Grip for the driven, steered tail wheel of a robotic lawn mower.

- It sits on a hub motor with a smooth steel drum, 100 mm in diameter and 74 mm wide
- The axle runs 60 mm above the lawn
- A steel arm stands beside the wheel, 42 mm from its middle plane
- A cable crosses above, 63 mm from the axle
- Wheel load 47 N; peak torque 5 N·m
- The wheel is also swivelled on the spot, up to 100° each way, and must not tear the turf
- Sun, rain, wet clippings, frost in storage
- 20,000 a year

Drum and axle height leave 10 mm of radius for everything. I use EPDM, which stands sun and weather, pressed and cured in one piece.

A band 3 mm thick at its edges and 5 mm in the middle carries the lugs, which reach a radius of 60 mm. That keeps 3 mm to the cable. At 75 mm wide, the tyre clears the arm by 4.5 mm.

Twelve lugs, 34 mm long, lie across the middle and pull on slopes. Between them, at each edge, stand twelve short ones of 16 mm, half a pitch on, so one row takes over as the other leaves the ground. All lugs have rounded ends and taper to the tip, because the wheel also scrubs sideways when it swivels.

The bore is plain and is bonded to the drum. 5 N·m is 100 N at the drum's surface, spread over about 23,000 mm², so the bond hardly notices it and no keys are needed.

The part in build123d (millimetres):

```python
"""Rear tyre. A rubber drum with long rounded lugs round its middle and short ones at its edges."""

import math
from build123d import *

REAR_R = 60.0
REAR_W = 75.0
HUB_MOTOR_R = 50.0


def oblong(x0, x1, y0, y1, r=0):
    return [(x0, y0, r), (x1, y0, r), (x1, y1, r), (x0, y1, r)]


def outline(corners, grow=0.0, z=0.0):
    """A closed wire through anticlockwise corners (x, y, radius), grown all round."""
    points, runs = [Vector(x, y, z) for x, y, _ in corners], []
    for k, p in enumerate(points):
        u, v = (p - points[k - 1]).normalized(), (points[(k + 1) % len(points)] - p).normalized()
        turn = math.atan2(u.cross(v).Z, u.dot(v))
        out = (u + v).normalized().cross(Vector(0, 0, 1))
        p, r = p + out * (grow / math.cos(turn / 2)), corners[k][2] and max(corners[k][2] + grow * math.copysign(1, turn), 0.5)
        back = r * abs(math.tan(turn / 2))
        runs.append((p - u * back, p - out * math.copysign(r / math.cos(turn / 2) - r, turn), p + v * back) if r else (p,))
    edges = []
    for k, run in enumerate(runs):
        edges += [Edge.make_three_point_arc(*run)] if len(run) == 3 else []
        edges.append(Edge.make_line(run[-1], runs[(k + 1) % len(runs)][0]))
        assert (edges[-1] % 0).dot(points[(k + 1) % len(runs)] - points[k]) > 0, f"the radii at {corners[k]} overlap"
    return Wire(edges)


def turned(profile):
    """A profile of (radius, z) turned about z."""
    return Solid.revolve(Face(Wire.make_polygon([(r, 0, z) for r, z in profile])), 360, Axis.Z)


def join(*shapes):
    add(list(shapes), clean=False)


def lug(z, half, angle):
    foot, tip = oblong(-6, 6, z - half, z + half, 5.5), oblong(-3, 3, z - half + 4, z + half - 4, 2.5)
    return Rot(0, 0, angle) * (Plane.YZ * Solid.make_loft([outline(foot, 0, 53), outline(tip, 0, REAR_R)], ruled=True))
half = REAR_W / 2
with BuildPart() as tyre:
    join(turned([(HUB_MOTOR_R, -half), (53, -half), (54.3, 1.5 - half), (55, 0), (54.3, half - 1.5), (53, half), (HUB_MOTOR_R, half)]))
    join(*(lug(0, 17, 30 * k) for k in range(12)), *(lug(z, 8, 30 * k + 15) for k in range(12) for z in (-26, 26)))

result = tyre.part
```
